Three open toothed belts move the axes of a laser cutter. The two ends of each belt meet under a clamp block on the moving part, and this piece must grip them from below, on the toothed side.

- Belt: 9 mm wide, 3 mm pitch, teeth 1.2 mm deep, back 1.2 mm thick.
- Clamp block: 24 mm along the belt, 20 mm across. A groove in its underside takes the belt's back; the ends meet at its middle.
- Two M3 screws come down through the block at its middle, 7 mm to each side of the belt's centre line. Nothing can be held underneath while they are tightened.
- Pull: 42 N at the motor's stall, besides the belt's set tension.
- Room: the belt's lower run passes 17 mm below; 12 mm to each side; pulleys come within 36 mm of the middle.
- Needed: 1200 a year.

Friction alone would depend on how hard the fitter tightens two M3 screws, so the jaw holds the belt by its teeth. Eight grooves at 3 mm pitch, 2 mm wide and 1.2 mm deep, run across it. Each belt end lies in four of them, and the stall pull loads each tooth with 42 / 4 = 10.5 N.

The jaw is 24 x 20 mm, like the block above it, and 4 mm thick. That leaves plenty of the 17 mm down to the lower run.

The two M3 holes are tapped in the jaw itself, so no nut has to be held between the belt's runs. They are 14 mm apart, which leaves 1 mm between each screw and the belt's edge. The grooves cut into the top of the threads, but 2.8 mm remains below them, or 5.6 turns.

I mill it from S235 plate, because threads this short hold more in steel than in aluminium. Tumbling takes the burrs off the grooves before zinc plating.

The model, in CadQuery:

```python
"""Clamp jaw. Its grooves take four teeth of each end of the 3M belt."""

import cadquery as cq

BELT_PITCH, BELT_TOOTH = 3, 1.2
CLAMP, CLAMP_SCREWS, JAW = (24, 20), 14, 4
JAW_GROOVE = 2

jaw = (
    cq.Workplane("XY", origin=(0, 0, -JAW))
    .box(*CLAMP, JAW, centered=(True, True, False))
    .faces(">Z")
    .workplane(origin=(0, 0, 0))
    .rarray(1, CLAMP_SCREWS, 1, 2)
    .hole(3)
)

grooves = (
    cq.Workplane("XZ")
    .rarray(BELT_PITCH, 1, 8, 1)
    .slot2D(2 * BELT_TOOTH, JAW_GROOVE, 90)
    .extrude(CLAMP[1] / 2, both=True)
)

result = jaw.cut(grooves)
```
